- Link between the forearm-roll reducer and the wrist fork of a 10 kg robot arm. The wrist's cables run through it and need 30 mm of clear width.
- Datum: the reducer's output face, on the roll axis, positive to the front.
- Output: Ø146 rim behind the face, eight M6 threads on Ø132, and a 4 mm pin hole at radius 66, 11.25° anticlockwise from a thread as seen from the front. A fixed Ø154 ring begins 11 mm behind the face.
- Fork: its seat is at 271, with a Ø52 bore, six M6 screws on Ø66 through a 12 mm wall, and a 6 mm pin at radius 34, midway between two screws and in line with the thread beside the rear pin.
- A 3 mm key must be able to mark the zero at the rear rim, 90° anticlockwise from that same thread.
- Load: bending of up to 620 N m at the rear and 310 at the front; twist of 190 N m.
- Every kilogram loads the elbow and shoulder motors.
- Coolant mist. 1,500 a year.

The two ends differ: a wide ring of screws at the rear and a narrow one in front. A tapered tube joins them, with a collar of Ø156 behind. It must be hollow and light, so I cast it in A356 round one sand core, heat treat it to T6 and machine both ends.

The wall is about 7 mm. Near the thin end, about 350 N m on 25,000 mm³ gives 14 MPa, and the rear of the tube sees about 12. That is low for this alloy, so the tube is sized for stiffness and for sound casting.

The collar reaches 9 mm over the output's rim to centre on it, which leaves 2 mm to the fixed ring. Eight wells of Ø11 let the M6 screws in from the front. At the other end a 4 mm spigot enters the fork's bore. There the wall thickens inward to a 42 mm bore, which gives the six threads their metal and still passes the cables. A notch in the collar takes the key.

The part in build123d (millimetres):

```python
"""Forearm. X is the roll axis, positive to the front; the output's face, the datum, is at x = 177."""

import math
from functools import cache
from typing import NamedTuple
from build123d import *

AXES = {"+X": (1, 0, 0), "-X": (-1, 0, 0), "+Y": (0, 1, 0), "-Y": (0, -1, 0), "+Z": (0, 0, 1), "-Z": (0, 0, -1)}
PITCH = {3: 0.5, 4: 0.7, 5: 0.8, 6: 1, 8: 1.25, 10: 1.5, 12: 1.75, 16: 2, 25: 1.5, 32: 1.5}
TAP_DRILL = {3: 2.5, 4: 3.3, 5: 4.2, 6: 5, 8: 6.8, 10: 8.5, 12: 10.2, 16: 14, 25: 23.5, 32: 30.5}
CLEARANCE = {3: 3.4, 4: 4.5, 5: 5.5, 6: 6.6, 8: 9, 10: 11, 12: 13.5, 16: 18}
LEAD_IN = 0.5
STOCK = 3
NOTCH_WIDE = 3


def facing(axis, x=0, y=0, z=0):
    """The plane through a point that looks along an axis."""
    return Plane((x, y, z), x_dir=AXES["+Y" if "X" in axis else "+X"], z_dir=AXES[axis])


def polar(radius, angle):
    return radius * math.cos(math.radians(angle)), radius * math.sin(math.radians(angle))


def ring(count, circle, first=0):
    return [polar(circle / 2, first + 360 * k / count) for k in range(count)]


class Screws(NamedTuple):
    """A screwed joint. The threads start at the face, and the heads bear one grip above it."""
    face: Plane
    spots: list
    d: int
    length: float
    grip: float
    passage: float = 0  # depth of the drilled hole, where it runs on past the thread

    @property
    def thread_depth(self):
        return math.ceil(self.length - self.grip + 1.5 * PITCH[self.d])

    @property
    def drill_depth(self):
        return self.passage or math.ceil(self.thread_depth + 2.5 * PITCH[self.d])

    def on(self, face):
        return self._replace(face=face)

    def less(self, washer):
        return self._replace(grip=self.grip - washer)

    def at(self, height):
        return [self.face.location * Pos(x, y, height) for x, y in self.spots]


class Dowels(NamedTuple):
    """Pins that stand half in each of two pieces."""
    face: Plane
    spots: list
    d: int
    length: float


class Seat(NamedTuple):
    """A round machined face with a stepped bore: (diameter, depth) for each step."""
    face: Plane
    across: float
    steps: tuple = ()
    stock: float = 9


class Notch(NamedTuple):
    """A zero mark: a slot along the x of a face."""
    face: Plane
    start: float
    end: float
    deep: float = 2


FOREARM_LONG = 715
J4_OUTPUT = 146
J4_OUT = 37
ELBOW_FRONT = 140
COLLAR_R, COLLAR_AT, FOREARM_END, FOREARM_SPIGOT, FOREARM_BORE = 78, 168, 448, 52, 42
NECK_END, NECK_WALL = FOREARM_END - FOREARM_LONG, 12
COLLAR_SEAT = Seat(facing("-X", COLLAR_AT), 180, ((J4_OUTPUT, ELBOW_FRONT + J4_OUT - COLLAR_AT),))
FOREARM_SCREWS = Screws(facing("+X", ELBOW_FRONT + J4_OUT), ring(8, 132), 6, 25, 16)
J4_DOWEL = Dowels(FOREARM_SCREWS.face, [polar(66, 11.25)], 4, 12)
FORK_SCREWS = Screws(facing("+X", NECK_END), ring(6, 66, 30), 6, 25, NECK_WALL)
FORK_DOWEL = Dowels(FORK_SCREWS.face, [(34, 0)], 6, 16)
COLLAR_NOTCH = Notch(Plane(COLLAR_SEAT.face.origin, AXES["+Z"], AXES["-X"]), COLLAR_R - 8, COLLAR_R + 3, 3)


def outline(points):
    """A polygon; a third number rounds that corner."""
    with BuildSketch(mode=Mode.PRIVATE) as sketch:
        turning = sum(a[0] * b[1] - b[0] * a[1] for a, b in zip(points, [*points[1:], points[0]]))
        Polygon(*[p[:2] for p in (points if turning > 0 else points[::-1])], align=None)
        for x, y, radius in (p for p in points if len(p) == 3):
            fillet(sketch.vertices().sort_by_distance((x, y, 0))[0], radius)
    return sketch.sketch


def turned(profile, at=Plane.XY, mode=Mode.ADD):
    """Revolves a profile of (radius, height) about the normal of a plane."""
    revolve(at.location * (Plane.XZ * outline(profile)), Axis(at.origin, at.z_dir), mode=mode)


def holes(places, profile):
    with BuildPart(mode=Mode.PRIVATE) as hole:
        turned(profile)
    with Locations(*places):
        add(hole.part, mode=Mode.SUBTRACT)


def tapped(screws, through=0):
    """Threaded holes under a joint's face: blind with the drill's point, or through a thickness."""
    major, minor, thread, drilled = screws.d / 2, TAP_DRILL[screws.d] / 2, screws.thread_depth, screws.drill_depth
    point = 0.6 * minor if screws.d <= 25 else 0
    end = [(major, -through), (0, -through)] if through else [(major, -thread), (minor, -thread), (minor, -drilled), (0, -drilled - point)]
    holes(screws.at(0), [(0, 0), (major, 0), *end])


def cleared(screws, sink=0, deep=1):
    """Clearance holes above a joint's face, with a counterbore or spot face for each head."""
    r, top = CLEARANCE[screws.d] / 2, screws.grip + deep
    head = [(r, screws.grip), (sink / 2, screws.grip), (sink / 2, top)] if sink else [(r, top)]
    holes(screws.at(0), [(0, 0), (r, 0), *head, (0, top)])


def reamed(dowels, side, unreamed=1):
    """Blind H7 holes for dowels, above (1) or below (-1) their face."""
    r, deep = dowels.d / 2, dowels.length / 2 + 1.5
    profile = [(0, 0), (r, 0), (r, deep - unreamed), (r - 0.1, deep - unreamed), (r - 0.1, deep), (0, deep + 0.6 * (r - 0.1))]
    holes([dowels.face.location * Pos(x, y) for x, y in dowels.spots], [(x, side * z) for x, z in profile])


def bored(seat):
    """Faces a seat and bores its steps, with a lead-in at the mouth of each."""
    profile, top = [(0, seat.stock), (seat.across / 2, seat.stock), (seat.across / 2, 0)] if seat.across else [(0, 0)], 0
    for d, deep in seat.steps:
        profile += [(d / 2 + LEAD_IN, -top), (d / 2, -top - LEAD_IN), (d / 2, -deep)]
        top = deep
    turned([*profile, (0, -top)], seat.face, Mode.SUBTRACT)


def notched(notch):
    with BuildSketch(notch.face, mode=Mode.PRIVATE) as slot:
        with Locations(((notch.start + notch.end) / 2, 0)):
            SlotCenterToCenter(notch.end - notch.start, NOTCH_WIDE)
    extrude(slot.sketch, -notch.deep, mode=Mode.SUBTRACT)


@cache
def forearm_skin():
    with BuildPart() as skin:
        turned([(0, COLLAR_AT - 7), (COLLAR_R, COLLAR_AT - STOCK), (COLLAR_R - 3, 216, 16), (52, 228, 14), (38, FOREARM_END - 28, 60),
                (43, FOREARM_END - 8, 20), (43, FOREARM_END + 6), (0, FOREARM_END + 9)], facing("+X"))
    return skin.part


@cache
def forearm_room():
    with BuildPart() as room:
        turned([(0, COLLAR_AT - 8), (56, COLLAR_AT - 8), (56, 208, 12), (45, 226, 20), (32, FOREARM_END - 42, 10),
                (FOREARM_BORE / 2, FOREARM_END - 22, 10), (FOREARM_BORE / 2, FOREARM_END + 10), (0, FOREARM_END + 10)], facing("+X"))
    return room.part


FIT = 0.05

end, r = facing("+X", FOREARM_END), FOREARM_SPIGOT / 2 - FIT / 2
with BuildPart() as forearm:
    add(forearm_skin())
    add(forearm_room(), mode=Mode.SUBTRACT)
    bored(COLLAR_SEAT)
    turned([(0, 4), (r - LEAD_IN, 4), (r, 4 - LEAD_IN), (r, 0), (50, 0), (50, 12), (0, 12)], end, Mode.SUBTRACT)
    cleared(FOREARM_SCREWS, 11, 40)
    tapped(FORK_SCREWS.on(end))
    reamed(FORK_DOWEL._replace(face=end), -1)
    reamed(J4_DOWEL, 1)
    notched(COLLAR_NOTCH)

result = forearm.part
```
